- **Job:** hangs a 13 g weight inside a cat toy ball and lets the motor turn it, endlessly and both ways, at 140 rpm, without grease.
- **Datum:** ball centre, Z along the axis; the weight hangs toward −Y.
- **Axle:** plastic sleeve, radius 8.15 at z 3.6 narrowing 0.8° to z −8; shoulder at z 3.6. Rear seat at z −16.7, radius 6.5 to 8.6. End play 0.3 mm each way.
- **Gearbox inside:** radius 7.5 to z −14, bush to −14.4.
- **Drive:** 12-tooth star, tips at radius 2.97 mm, valleys at 2.50 (3.1 and 2.45 before their 0.25 mm rounds), z −17.4 to −14.6; must slip at about 10 mN·m.
- **Weight:** flat face at z −5.6, radius 10.2 to 17; three holes at radius 13.4, at 222, 270, 318°, tapering from 2.4 to 2.0 mm at z 2.4, then 3.4 mm wide to z 3.6.
- **Room:** fixed ribs outside radius 15.8, behind z −6.6.
- Falls of 0.75 m. 300,000 a year.

Dry running, springs and riveted studs in one piece all suit acetal, injection moulded.

It is a cup with a wall of 0.9 to 1.1 mm, whose bore follows the sleeve's draft at 0.15 mm radial clearance. It bears over about 11 mm, to both sides of the weight's centre at z −1, so the weight doesn't tilt it.

The clutch is part of the cup's floor: two leaves, 1.8 mm high, tapering from 1.3 mm at the root to 0.7 at the tip so that they bend evenly. A slot behind each frees it from the floor. Their noses, of radius 0.6, rest in opposite valleys of the star and move out about 0.4 mm to slip, at an estimated strain of 1.1 to 1.5 %.

The weight sits on a shelf 1.2 mm thick, spanning 112° and ending at radius 15.2 to pass the fixed ribs. Three gussets back it. Three studs go through the weight, and their ends are heat-staked into 3 mm heads, sunk below its top face.

The model, in build123d:

```python
"""Carrier."""

import math
from build123d import *

DRAFT, SLIGHT_DRAFT, LEAD_IN = 1, 0.6, 0.3
CLEAR = 0.1
CORNER = 0.5
RIB = 1
END_PLAY = 0.3
SLEEVE_R = 8.15
SLEEVE_DRAFT = 0.8
SHOULDER_Z = 3.6
CAN_LENGTH = 11
MOTOR_Z = 3
GEARBOX = (12, 10, 6)
BUSH_LENGTH = 0.4
WEIGHT_Z = -5.6
WEIGHT_HEIGHT = 9.2
WEIGHT_DRAFT = 1.5
STUD_R, STUD_ANGLES, STUD_D = 13.4, (222, 270, 318), 2
HEAD_D = 3
HEAD_HEIGHT = 0.9
HEAD_SEAT_DEPTH = 1.2
CUP_PLAY, CUP_WALL, CUP_ROUND, CUP_OPEN_R = 0.3, 1.1, 1.5, 6.9  # the carrier runs dry on the sleeve, to both sides of the weight's centre
SHELF_R, SHELF_ARC, SHELF_THICK, GUSSET_HEIGHT = 15.2, 112, 1.2, 6
LEAF_X, LEAF_TIP, LEAF_ROOT, LEAF_HEIGHT, NOSE_R, NOSE_X = 3.2, 0.7, 1.3, 1.8, 0.6, 3.15  # the leaves taper, so that they bend evenly
LEAF_LENGTH, LEAF_SLOT, LEAF_ROUND = 6.3, 1.2, 1  # a slot frees each leaf from the floor, and its root is rounded on both sides
HUB_PLAY = 0.2
FOOT = (Align.CENTER, Align.CENTER, Align.MIN)
TOP = (Align.CENTER, Align.CENTER, Align.MAX)


def leg(radius, other):
    """The second coordinate of a point on a circle."""
    return math.sqrt(radius**2 - other**2)


def polar(radius, angle):
    return radius * math.cos(math.radians(angle)), radius * math.sin(math.radians(angle))


def lean(height, angle=DRAFT):
    return height * math.tan(math.radians(angle))


def turned(angles):
    return Locations(*[Rot(0, 0, angle) for angle in angles])


def corners(sketch, *points):
    """The corners of a sketch that lie at the given points."""
    return [sketch.vertices().sort_by_distance((*point, 0))[0] for point in points]


def roots(part, z):
    """The inside edges of a part at one height."""
    return part.edges().filter_by_position(Axis.Z, z - 0.01, z + 0.01).filter_by(Edge.is_interior)


GEARBOX_Z = MOTOR_Z - CAN_LENGTH
FACE_Z = GEARBOX_Z - GEARBOX[2]
HUB_Z = FACE_Z - BUSH_LENGTH - HUB_PLAY
CUP_Z = HUB_Z - LEAF_HEIGHT
WEIGHT_TOP = WEIGHT_Z + WEIGHT_HEIGHT
STUDS = [polar(STUD_R, angle) for angle in STUD_ANGLES]


def cup_bore(z):
    """The carrier's inside radius, which follows the sleeve's draft."""
    return SLEEVE_R + CUP_PLAY / 2 - lean(SHOULDER_Z - z, SLEEVE_DRAFT)


def leaf_slots():
    """Free the back of each leaf from the carrier's floor."""
    with BuildPart() as slots:
        with BuildSketch(Plane.XY.offset(CUP_Z)):
            with Locations((0, -LEAF_LENGTH / 2)), GridLocations(2 * (LEAF_X + LEAF_TIP) + LEAF_SLOT, 0, 2, 1):
                SlotOverall(LEAF_LENGTH, LEAF_SLOT, rotation=90)
        extrude(amount=LEAF_HEIGHT + CORNER)
    return slots.part


staked = True

mouth_z, seat_z, shelf_z = SHOULDER_Z - END_PLAY, WEIGHT_TOP - HEAD_SEAT_DEPTH, WEIGHT_Z - SHELF_THICK
waist_r, tip_r = cup_bore(WEIGHT_Z) + CUP_WALL, (STUD_D - CLEAR) / 2
back_x, end_y = LEAF_X + LEAF_TIP, NOSE_R + LEAD_IN
heel = (waist_r - lean(WEIGHT_Z - CUP_Z, SLIGHT_DRAFT), CUP_Z)
with BuildPart() as gusset:
    with BuildSketch(Plane.XZ):
        Polygon((waist_r - CORNER, shelf_z), (waist_r - CORNER, shelf_z - GUSSET_HEIGHT), (SHELF_R - CORNER, shelf_z), align=None)
    extrude(amount=RIB, both=True)
    with BuildSketch(Plane.YZ), Locations((0, shelf_z)):
        Trapezoid(RIB, GUSSET_HEIGHT, 90 - SLIGHT_DRAFT, rotation=180, align=(Align.CENTER, Align.MIN))
    extrude(amount=SHELF_R, mode=Mode.INTERSECT)
with BuildPart() as carrier:
    # A cup that turns on the sleeve, between the frame's shoulder and the rear half's seat
    with BuildSketch(Plane.XZ.rotated((0, 0, 90))) as section:
        Polygon((CUP_OPEN_R, CUP_Z), heel, (waist_r, WEIGHT_Z), (waist_r - lean(mouth_z - WEIGHT_Z, SLIGHT_DRAFT), mouth_z), (cup_bore(mouth_z) + LEAD_IN, mouth_z),
                (cup_bore(mouth_z - LEAD_IN), mouth_z - LEAD_IN), (cup_bore(HUB_Z), HUB_Z), (CUP_OPEN_R, HUB_Z), align=None)
        fillet(corners(section, heel), CUP_ROUND)
        fillet(corners(section, (cup_bore(HUB_Z), HUB_Z)), CORNER)
    revolve(axis=Axis.Z)
    # The clutch's leaves stand across its open floor
    with BuildSketch(Plane.XY.offset(CUP_Z)) as floor:
        Circle(CUP_OPEN_R + LEAD_IN)
        Circle(CUP_OPEN_R - CLEAR, mode=Mode.SUBTRACT)
        Polygon((LEAF_X, end_y), (back_x - LEAF_ROOT, -CUP_OPEN_R), (back_x, -CUP_OPEN_R), (back_x, end_y), align=None)
        mirror(about=Plane.YZ)
        Circle(CUP_OPEN_R + 2 * CLEAR, mode=Mode.INTERSECT)
        fillet(corners(floor, *[(x, -leg(CUP_OPEN_R, x)) for x in (LEAF_ROOT - back_x, back_x - LEAF_ROOT)]), LEAF_ROUND)
        with PolarLocations(NOSE_X, 2):
            Circle(NOSE_R)
    extrude(amount=LEAF_HEIGHT)
    add(leaf_slots(), mode=Mode.SUBTRACT)
    # Shelf for the weight
    with BuildSketch(Plane.XZ.rotated((0, 0, -90 - SHELF_ARC / 2))):
        with Locations((SHELF_R, WEIGHT_Z)):
            Rectangle(SHELF_R - waist_r + CORNER, SHELF_THICK, align=(Align.MAX, Align.MAX))
    revolve(axis=Axis.Z, revolution_arc=SHELF_ARC)
    fillet(roots(carrier, shelf_z), LEAD_IN)
    with turned(STUD_ANGLES):
        add(gusset.part)
    # Studs, drawn as they are after heat staking
    with Locations(*[(x, y, seat_z) for x, y in STUDS]):
        Cone(tip_r + lean(seat_z - WEIGHT_Z, WEIGHT_DRAFT), tip_r, seat_z - WEIGHT_Z, align=TOP)
        if staked:
            Cylinder(HEAD_D / 2, HEAD_HEIGHT, align=FOOT)
        else:
            Cone(tip_r, tip_r - CLEAR, HEAD_HEIGHT * (HEAD_D / (2 * tip_r - CLEAR)) ** 2, align=FOOT)

result = carrier.part
```
